A drone's battery needs its top closed. Measure from the battery's front end (y 0), its middle (x 0) and the tray's rim (z 0), in mm.

The ABS tray is 30.3 wide at the rim, with walls about 1 thick, and 76.4 long; an end cap closes the tail up to z 8.65. Ahead of y 50 the battery slides under a roof at z 1.15.

Further back a circuit board stands upright at y 69 to 69.8, 24 wide, its top at z 7.45. On its front sits a socket, 23.8 wide, z 1.3 to 4.7, with its face at y 61.3. The aircraft's plug enters it from the front, and its push must not bend the board. The aircraft's own board ends at y 59.2, and guide fins stand at x ±13.5 from y 62.7 on.

The joint to the tray is never opened, and users handle the battery daily. 30,000 a year.

Two heights are needed. Under the roof only 1.15 mm is free, so the front is a flat plate 0.93 mm thick, on 0.07 mm of weld. From y 60.1 a hood rises to z 8.65, level with the end cap, and covers board and socket. It is 26.6 mm wide, which leaves 0.2 mm to each guide fin, so the fins centre the battery as it goes home.

A window in the hood's face, as wide as the socket, lets the plug in. Two ribs under the hood's roof hold the board's top edge with 0.04 mm on each face, so most of the plug's push goes into the hood and not into the board's foot.

I mould it in ABS and weld it to an ABS tray by ultrasound, as the joint is never opened. A flat plate on a flat rim would weld weakly and unevenly, so the plate's underside has a pointed ridge that melts first, 0.25 mm high and 0.5 mm wide, along the middle of the tray's rim at the front and both sides. It breaks off at the two rounded corners, where it would overhang the rim. Its section of 0.07 mm² melts to a film 0.07 mm thick on the 0.94 mm wide rim. Under a plate of 1 mm that film would leave only 0.08 mm to the roof; the thinner plate keeps 0.15 mm. A low frame under the plate drops inside the rim and locates it. The plate's top edges at the front and sides are chamfered by 0.5 mm, which leads the battery in.

The part in CadQuery (millimetres):

```python
"""Battery lid, in the aircraft's coordinates: the battery's front end is at y -21.2, the tray's rim at z 41.85."""

import cadquery as cq

DRAFT = 0.7
PACK_HALF, PACK_FRONT_Y, PACK_END_Y, PACK_Z, PACK_TOP_Z = 15.4, -21.2, 55.2, 17.5, 42.85
CAP_H = 33
HOOD_Y, HOOD_HALF, LID_T = 38.9, 13.3, 1
WELD_RIDGE, MELT_T = (0.5, 0.25), 0.07  # width and height of the ridge, and the film it melts to; LID_T includes the film
PACK_BOARD_Y = 47.8
SLOT_RIB = 1
PACK_BOARD_BACK = PACK_BOARD_Y + 0.8
CONTACT_HALF = 11.9
CONTACT_H = 2.9
MAIN_Z = 46.3
CONTACT_Z = MAIN_Z - CONTACT_H / 2


def outline(half, front, end, radius, z):
    """A symmetric outline with its two front corners rounded."""
    return (
        cq.Workplane("XY", origin=(0, 0, z))
        .moveTo(half, end)
        .lineTo(-half, end)
        .lineTo(-half, front + radius)
        .tangentArcPoint((radius - half, front), relative=False)
        .lineTo(half - radius, front)
        .tangentArcPoint((half, front + radius), relative=False)
        .close()
    )


def block(x0, x1, y0, y1, start, end, draft=DRAFT):
    """The rectangle at start, drawn to end with its sides leaning in by the draft."""
    return (
        cq.Workplane("XY", origin=((x0 + x1) / 2, (y0 + y1) / 2, start))
        .rect(x1 - x0, y1 - y0)
        .extrude(end - start, taper=draft)
    )


def socket_window():
    return block(-CONTACT_HALF, CONTACT_HALF, HOOD_Y - 0.3, HOOD_Y + 3, PACK_TOP_Z - 3, CONTACT_Z + 1.7, 1)


def make_battery_lid():
    """Its hood covers the board and the contact socket."""
    rim, half, end, top = PACK_TOP_Z - LID_T + MELT_T, PACK_HALF - 0.25, PACK_END_Y - 0.1, PACK_Z + CAP_H
    lid = (
        outline(half, PACK_FRONT_Y + 0.25, end, 1.3, rim)
        .extrude(LID_T - MELT_T)
        .faces(">Z")
        .edges("not >Y")
        .chamfer(0.5)
    )
    lid = lid.union(outline(HOOD_HALF, HOOD_Y, end, 1.3, PACK_TOP_Z).extrude(top - PACK_TOP_Z, taper=DRAFT))

    front, back = PACK_FRONT_Y + 1.5, HOOD_Y - 3
    frame = (
        cq.Workplane("XY", origin=(0, (front + back) / 2, rim))
        .rect(2 * (half - 1.2), back - front)
        .rect(2 * (half - 2.2), back - front - 2)
        .extrude(-0.7)
    )
    lid = lid.union(frame)

    # the ridge that melts, over the middle of the tray's rim; it breaks off at the rounded corners
    (wide, high), x, y = WELD_RIDGE, half - 0.45, PACK_FRONT_Y + 0.7
    lid = lid.union(block(0.5 - x, x - 0.5, y - wide / 2, y + wide / 2, rim, rim - high, 42))
    for side in (1, -1):
        lid = lid.union(block(side * x - wide / 2, side * x + wide / 2, y + 0.5, end - 1, rim, rim - high, 42))

    lid = lid.cut(block(0.9 - HOOD_HALF, HOOD_HALF - 0.9, HOOD_Y + 0.9, 60, rim - 1, top - 1))
    lid = lid.cut(socket_window())

    # two ribs hold the board's top edge against the push of the contacts
    for y in (PACK_BOARD_Y - SLOT_RIB - 0.02, PACK_BOARD_BACK + 0.02):
        lid = lid.union(block(-8, 8, y, y + SLOT_RIB, top - 0.8, top - 2.4, 3))
    return lid


result = make_battery_lid()
```
